Inside a wafer box's door, this part presses 25 wafers back into their rear seats, each with about 4 N, touching only their edges. Measure from the door's outer face, level with the middle wafer when clamped; y points down, toward the shelves. The wafers have 150 mm radius and 10 mm pitch; clamped, their front edges lie 18.3 mm behind the face, but they arrive 2.3 mm nearer and 1.7 mm lower, and may lean. The door's channel is 92 mm wide and 266 mm long, with its floor 2.5 mm behind the face. Ribs 4 mm high stand on this floor within 24 mm of its middle line; they stop the springs in a shock. On the floor stand six ribbed studs, 3.4 mm across and 5 mm high, at x ±40.5 and y -90, 10 and 90. Small beads on the side walls, 6.5 mm behind the face, are 30 mm long at y ±45 and 12 mm long at ±122. Range -40 to 60 °C; washed, and replaced in service. 100,000 a year.

Twenty-five separate springs in one clean piece call for a moulding in a springy plastic. I choose TPE, a hard polyester elastomer of 550 MPa.

Two rails, 9 x 4 mm, carry a bridge for each wafer, 4.6 mm wide and 1.8 mm thick. Each has four V blocks. The inner two, 8.5 mm off the middle, start 4.3 mm inside the clamped wafer's edge and so preload it. The outer two, at 22 mm, start only 1.1 mm inside, and the bridge's bending keeps them clear until a shock.

The mouths reach 3.55 mm to the shelf's side and 6.15 mm to the other: 9.7 mm of the 10 mm pitch. The blocks' slanted ends overlap the next bridge's, so no wafer slips between.

A round hole on the middle stud locates each rail. The outer studs stand in slots with 3 mm of extra length, as the elastomer grows more than the door. The off-centre studs allow one way round only. Eight tabs snap behind the beads. Force will fall at 60 °C; that needs a test.

The part in CadQuery (millimetres):

```python
"""Front retainer. 25 spring bridges, drawn free. The inner V blocks press a wafer with 4 to 5.5 N; the outer ones stay clear of it until a shock."""

import math
import cadquery as cq

DRAFT = 0.6
AXIS_Z = 168  # the wafers' axis on their shelves, from the box's back; the part itself is drawn from the door's face
SLOTS = 25
PITCH = 10
WAFER_R = 150
SEATED = 2.3
FACE_Z = AXIS_Z + 166
SKIN = 2.5
CHANNEL_X = 46
RETAINER_X, RETAINER_RAIL, TABS = 40.5, (9, 4), [(-122, 12), (-45, 30), (45, 30), (122, 12)]  # tabs: y, length
STUD_Y = (-90, 10, 90)
STUD_D = 3
TAB_SQUEEZE = 0.3
BRIDGE, BRIDGE_T, BRIDGE_W = [(0, -16.5), (31, -18), (37.5, -5)], 1.8, 4.6  # middle line and section of a retainer spring
V_WIDTH, V_SLANT, V_GAP, V_DEPTH = 7, 0.6, 1.5, 4.3
V_BLOCKS = [(8.5, 4.3), (22, 1.1)]  # x, and how far the block's root lies inside a seated wafer when it is free
FRONT_V = (3.7, 3.7 - PITCH)  # mouth, toward the shelf and away: it gathers a wafer that leans either way in its slot

(_, crown), (knee_x, knee), (foot_x, foot) = BRIDGE
t, (near, far), (rail_w, rail_t) = BRIDGE_T / 2, FRONT_V, RETAINER_RAIL

spring = (
    cq.Workplane("XZ")
    .moveTo(-knee_x - 0.6, knee - t)
    .threePointArc((0, crown - t), (knee_x + 0.6, knee - t))
    .lineTo(foot_x + 1, foot)
    .lineTo(foot_x - 1, foot)
    .lineTo(knee_x - 0.6, knee + t)
    .threePointArc((0, crown + t), (0.6 - knee_x, knee + t))
    .lineTo(1 - foot_x, foot)
    .lineTo(-foot_x - 1, foot)
    .close()
    .extrude(BRIDGE_W / 2, both=True)
)
for out, pressed in V_BLOCKS:
    z = AXIS_Z - SEATED + math.sqrt(WAFER_R ** 2 - (out - V_WIDTH / 2) ** 2) - FACE_Z - pressed
    back = crown + (knee - crown) * (out / knee_x) ** 2 + 0.4
    groove = (
        cq.Workplane("YZ")
        .polyline([(-0.15, z), (far + 0.15, z - V_DEPTH), (near - 0.15, z - V_DEPTH), (0.15, z)])
        .close()
        .extrude(out + V_WIDTH, both=True)
    )
    corners = (
        (-V_WIDTH / 2, far + V_GAP / 2),
        (V_WIDTH / 2, far + V_GAP / 2),
        (V_WIDTH / 2, near - V_GAP / 2),
        (-V_WIDTH / 2, near - V_GAP / 2),
    )
    for x in (out, -out):  # their slanted ends overlap the next bridge's, so that no wafer can slip between
        block = (
            cq.Workplane("XY", origin=(0, 0, back))
            .polyline([(x + u, y + u * V_SLANT) for u, y in corners])
            .close()
            .extrude(z - V_DEPTH - back, taper=DRAFT)
        )
        for y in (-PITCH, 0, PITCH):  # its own V, and its neighbours' across those ends
            block = block.cut(groove.translate((0, y, 0)))
        spring = spring.union(block)

rails = (
    cq.Sketch()
    .push([(RETAINER_X, 0), (-RETAINER_X, 0)])
    .rect(rail_w, SLOTS * PITCH + 12)
    .reset()
    .vertices()
    .fillet(2)
)
retainer = cq.Workplane("XY", origin=(0, 0, -SKIN)).placeSketch(rails).extrude(-rail_t, taper=DRAFT)
tab_end = CHANNEL_X + TAB_SQUEEZE
tab_x = (RETAINER_X + tab_end) / 2
for y, length in TABS:
    retainer = retainer.union(
        cq.Workplane("XY", origin=(0, 0, -SKIN))
        .pushPoints([(tab_x, y), (-tab_x, y)])
        .rect(tab_end - RETAINER_X, length)
        .extrude(-rail_t, taper=DRAFT)
    )
springs = cq.Workplane("XY").rarray(1, PITCH, 1, SLOTS).eachpoint(lambda loc: spring.val().moved(loc))
retainer = retainer.union(springs)

# One stud locates each rail; the others stand in slots, for the elastomer grows more than the door
studs = (
    cq.Workplane("XY", origin=(0, 0, -SKIN))
    .pushPoints([(x, STUD_Y[1]) for x in (RETAINER_X, -RETAINER_X)])
    .circle(STUD_D / 2)
    .extrude(-rail_t)
)
slots = (
    cq.Workplane("XY", origin=(0, 0, -SKIN))
    .pushPoints([(x, y) for x in (RETAINER_X, -RETAINER_X) for y in STUD_Y[::2]])
    .slot2D(3 + STUD_D, STUD_D, 90)
    .extrude(-rail_t)
)

result = retainer.cut(studs).cut(slots)
```
